- Closes the top of a camera head's arm and carries the clamp paddle's hinge. Measures run outward from the recess's back wall and up from its lower edge.
- Recess: 26.4 wide. Above 15.5 up it runs further inward and opens into the plate's channel, whose wall is undercut at 55° and which the cap continues: 11.9 in at 15.5 up, 14 in from 18.5 up. The clamp's jaw backs up toward that wall. The arm's outer face is 12.5 out, its top 19.5 up; the cap continues both.
- Hinge pin: 3 × 24 mm, crosswise, 6.5 out, 8.5 up. It should not show.
- On it turns a lug with a cam, 8 wide, reaching 6.3 from the pin. The paddle below is 24.5 wide and 3.5 thick, its back 9.3 out, with its round top 3.8 up. It swings out 59°, where the cap stops it.
- The cam pushes a plunger inward, its head 8.1 across, 9.6 up, moving out to 1.6.
- Two M2 threads in the back wall, ±7.9 from the middle, 3.5 up.
- Load: 395 N outward on the pin, thousands of times.
- 1,500 a year.

The clamp's whole force tries to pull this cap off, so the screws decide. The cap pries on its lower edge, with the pin 8.4 mm and the screws 3.4 mm above it. Each M2 screw then carries 395 × 8.4 / 3.4 / 2 = 490 N, or about 236 MPa. That calls for high-tensile screws; their heads are sunk 2.1 mm.

The cap is milled from 6061. It is 26.2 mm wide, which leaves a 0.1 mm seam on each side. A slot of 8.4 mm takes the lug and leaves 8.9 mm of metal on each side. Toward the arm the slot's roof rises to 14 mm, 0.35 mm above the plunger's head.

The pin's hole is blind and 24.6 mm deep, and the recess's side wall hides the pin. A standard pin of 24 mm may be 24.5 mm long. In a hole of just 24 mm it would stand out 0.5 mm, past the 0.1 mm seam, and the cap wouldn't go into the recess. The deeper hole leaves 1.6 mm of metal at its end, and the pin is pressed in until it is flush. An arch of 12.4 mm radius in the front gives the paddle's round top room to swing.

The part in CadQuery (millimetres):

```python
"""Shoulder cap, drawn in its place on the camera head: the recess's back wall is y = -95, outward is -y, and the recess's lower edge is z = 103.5."""

import math
import cadquery as cq

ARM_R = 17.3  # half its width
ARM_FACE_Y, ARM_BACK_Y = -107.5, -83.5
ARCH_Z, SHOULDER_SLOPE = 99.3, 33
CROWN_Y, CROWN_R, CROWN_KNEE_R, CROWN_SLOPE = -98.5, 6, 9, 26  # the shoulder's flat top is a wedge, and the rail's chamfer runs round it
RECESS_W = 26.4
FLOOR_Z, RAIL_Z, RAIL_CHAMFER = 116.5, 123, 3.6
NEAR_Y = -87
DOVETAIL = 55
RAIL_LAND = 1
NEAR_RAIL_Y = -81
UNDERCUT = (RAIL_Z - RAIL_LAND - FLOOR_Z) / math.tan(math.radians(DOVETAIL))
SEAT_Y, SEAT_LOW, SEAT_HIGH, SEAT_R = -95, 103.5, 119, 2.2  # the shoulder cap's stepped seat
CAP_GAP, CAP_ARCH, CAP_RECESS_Y = 0.1, (101.2, 12.4), -104  # arch: centre height, radius
CAP_SLOTS, CAP_SCREWS = [(8.4, -106.2, 116.1), (8.4, -97.8, 117.5)], [(-7.9, 107), (7.9, 107)]  # for the cam and the plunger: width, front, roof
HINGE_Y = -101.5
HINGE_Z = 112
PADDLE_PIN = (3, 24)
TIGHT = -0.02
CLEAR = {2: 2.4, 2.5: 2.9, 3: 3.4, 4: 4.5}
CAP_HEAD = {2: (3.8, 2, 1.5), 3: (5.5, 3, 2.5), 4: (7, 4, 3)}  # across, high, key


def tan(degrees):
    return math.tan(math.radians(degrees))


def slab(x0, x1, y0, y1, z0, z1):
    return cq.Workplane("XY").box(x1 - x0, y1 - y0, z1 - z0, centered=False).translate((x0, y0, z0))


def crown(drop):
    """The plan of the shoulder's chamfer, drop under its flat top."""
    out, rail = drop / tan(CROWN_SLOPE), NEAR_Y + RAIL_CHAMFER - drop
    nose = CROWN_Y - out * math.sqrt(2)
    knee = rail - nose
    nose_r = CROWN_R + out
    n = nose_r / math.sqrt(2)
    t = CROWN_KNEE_R * tan(22.5)  # from the knee's corner to the ends of its arc
    s = t / math.sqrt(2)
    return (
        cq.Workplane("XY", origin=(0, 0, RAIL_Z - drop))
        .moveTo(-n, nose + n)
        .threePointArc((0, nose + nose_r * (math.sqrt(2) - 1)), (n, nose + n))
        .lineTo(knee - s, rail - s)
        .tangentArcPoint((knee + t, rail), relative=False)
        .lineTo(70, rail)
        .lineTo(70, -70)
        .lineTo(-70, -70)
        .lineTo(-70, rail)
        .lineTo(-knee - t, rail)
        .tangentArcPoint((-knee + s, rail - s), relative=False)
        .close()
        .val()
    )


def arm_skin():
    """Shoulder and near rail as one body, before the cap is parted from it."""
    arch = cq.Workplane("XZ", origin=(0, ARM_FACE_Y, ARCH_Z - 10)).slot2D(20 + 2 * ARM_R, 2 * ARM_R, 90).val()
    run = ARM_BACK_Y - ARM_FACE_Y
    shoulder = cq.Solid.extrudeLinear(arch, [], cq.Vector(0, run, run * tan(SHOULDER_SLOPE)))
    top = cq.Solid.makeLoft([crown(0), crown(20)], True)
    rail = (
        cq.Workplane("YZ")
        .polyline([
            (NEAR_Y, FLOOR_Z),
            (NEAR_Y, RAIL_Z - RAIL_CHAMFER),
            (NEAR_Y + RAIL_CHAMFER, RAIL_Z),
            (NEAR_RAIL_Y, RAIL_Z),
            (NEAR_RAIL_Y, RAIL_Z - RAIL_LAND),
            (NEAR_RAIL_Y - UNDERCUT, FLOOR_Z),
        ])
        .close()
        .extrude(20, both=True)
    )
    return cq.Workplane(obj=shoulder).intersect(cq.Workplane(obj=top)).union(rail)


def cap_room(gap):
    """The stepped room that the shoulder cap takes, narrower by gap on each side."""
    half = RECESS_W / 2 - gap
    front = slab(-half, half, CAP_RECESS_Y, SEAT_Y, SEAT_LOW + gap, 130).edges("|Y and <Z").fillet(SEAT_R)
    legs = slab(-half, half, ARM_FACE_Y - 1, CAP_RECESS_Y, SEAT_LOW + gap, 130)
    return front.union(legs).union(slab(-half, half, SEAT_Y, NEAR_RAIL_Y + 1, SEAT_HIGH, 130))


CAP_SCREW_SUNK, CAP_HALF = 2.1, RECESS_W / 2 - CAP_GAP

cap = arm_skin().intersect(cap_room(CAP_GAP))
cap = cap.cut(cq.Workplane("XZ", origin=(0, CAP_RECESS_Y, CAP_ARCH[0])).circle(CAP_ARCH[1]).extrude(5))
for wide, front, roof in CAP_SLOTS:
    cap = cap.cut(slab(-wide / 2, wide / 2, front, SEAT_Y + 1, SEAT_LOW, roof).edges("|Z and <Y").fillet(1.6))
cap = (
    cap.copyWorkplane(cq.Workplane("XZ", origin=(0, CAP_RECESS_Y, 0)))
    .pushPoints(CAP_SCREWS)
    .cboreHole(CLEAR[2], CAP_HEAD[2][0] + 0.3, CAP_SCREW_SUNK, SEAT_Y - CAP_RECESS_Y)
)
# blind, with room for a pin that is 0.5 too long; the pin is pressed in flush
pin_d = PADDLE_PIN[0] + TIGHT
cap = (
    cap.copyWorkplane(cq.Workplane("YZ", origin=(CAP_HALF, HINGE_Y, HINGE_Z)))
    .cskHole(pin_d, pin_d + 2 * 0.3, 90, PADDLE_PIN[1] + 0.6)
)

result = cap
```
